One end of a hollow gripper beam is open, and the end of a turning screw lies 19 mm inside it. Close this end.

- Beam section: 120 mm wide and 101 mm high; from 34 mm either side of the middle outward, its underside is milled to a height of 100 mm. Datum: middle of its upper edge, y across, z down.
- M5 threads in the beam's end face at (±52, 8) and (±35, 93) mm, 11 mm deep.
- The beam is also open along its underside, so no seal is wanted.
- No load, except knocks from panels and hands.
- It comes off when the screw's bearing is serviced.
- No edge may stand out where a hose could catch.
- 1,500 a year, as cheap as possible.

With no load and no seal, a flat plate is enough. I laser-cut it from 4.76 mm 6061-T6. A thin sheet would dent at the first knock, while this thickness stays flat between its screws and needs no folded rim.

The outline has the beam's full width and height, 120 × 101 mm, with 2 mm corner radii. A plain rectangle would stand out by 1 mm under the milled strips, where a hose could catch, so the lower edge is cut 1 mm higher, at 100 mm, from 34 mm either side of the middle out to the corners. This takes the foot of the two lower radii too, as the milling does on the beam. Four 5.5 mm holes match the threads and leave 0.5 mm for the scatter of the tapped holes. Holes and outline are cut in the same pass, and no machining follows; tumbling takes off the sharp edges. The inside face stays flat, 19 mm from the end of the screw.

The model, in build123d:

```python
"""End cap. x runs across the beam and y up; the middle of the beam's upper edge is at y = -46. The inside face lies on z = 0."""

import math
from build123d import *

def corners(x, y, about=(0, 0)):
    return [(about[0] + i * x, about[1] + j * y) for i, j in ((1, 1), (-1, 1), (-1, -1), (1, -1))]


def oblong(width, height, radius=0, about=(0, 0)):
    return [(*p, radius) if radius else p for p in corners(width / 2, height / 2, about)]


CENTRE = [(0, 0)]
BEAM_WIDE = 120
BEAM_TOP = -46
BEAM_BOTTOM = -146
BEAM_STOCK = 1  # the beam's underside is this much lower where it is not milled
END_SCREWS = [(-52, -54), (52, -54), (-35, -139), (35, -139)]
END_CAP = 4.76
END_CAP_OUTLINE = oblong(BEAM_WIDE, BEAM_TOP - BEAM_BOTTOM + BEAM_STOCK, 2, (0, (BEAM_TOP + BEAM_BOTTOM - BEAM_STOCK) / 2))
MILLED_STRIPS = [oblong(36, 4, 0, (side * 52, BEAM_BOTTOM - 2)) for side in (1, -1)]  # under the beam, from 34 either side of the middle to past its edges
CUT = Mode.SUBTRACT


def outline(plane, points):
    """A sketch of a polygon; a third number rounds that corner."""
    with BuildSketch(plane) as sketch:
        Polygon(*[p[:2] for p in points], align=None)
        for radius in sorted({p[2] for p in points if len(p) > 2}):
            sharp = {(vertex.X, vertex.Y): vertex for vertex in sketch.vertices()}
            fillet([sharp[min(sharp, key=lambda at: math.dist(at, p[:2]))] for p in points if len(p) > 2 and p[2] == radius], radius)
    return sketch.sketch


def slab(plane, points, height, mode=Mode.ADD, taper=0, edge=0):
    """An extruded outline; edge rounds both its rims."""
    solid = extrude(outline(plane, points), height, dir=plane.z_dir, taper=taper, mode=Mode.PRIVATE)
    if edge:
        solid = solid.solid().fillet(edge, [e for face in solid.faces().filter_by(plane) for e in face.edges()])
    add(solid, mode=mode)
    return solid


def disc(d, start, end, mode=Mode.ADD, plane=Plane.XY, bore=0, points=CENTRE):
    with BuildSketch(plane.offset(start)) as sketch:
        with Locations(*points):
            Circle(d / 2)
            if bore:
                Circle(bore / 2, mode=CUT)
    extrude(sketch.sketch, end - start, dir=plane.z_dir, mode=mode)


with BuildPart() as cap:
    slab(Plane.XY, END_CAP_OUTLINE, END_CAP)
    for strip in MILLED_STRIPS:
        slab(Plane.XY, strip, END_CAP, CUT)
    disc(5.5, 0, END_CAP, CUT, points=END_SCREWS)

result = cap.part
```
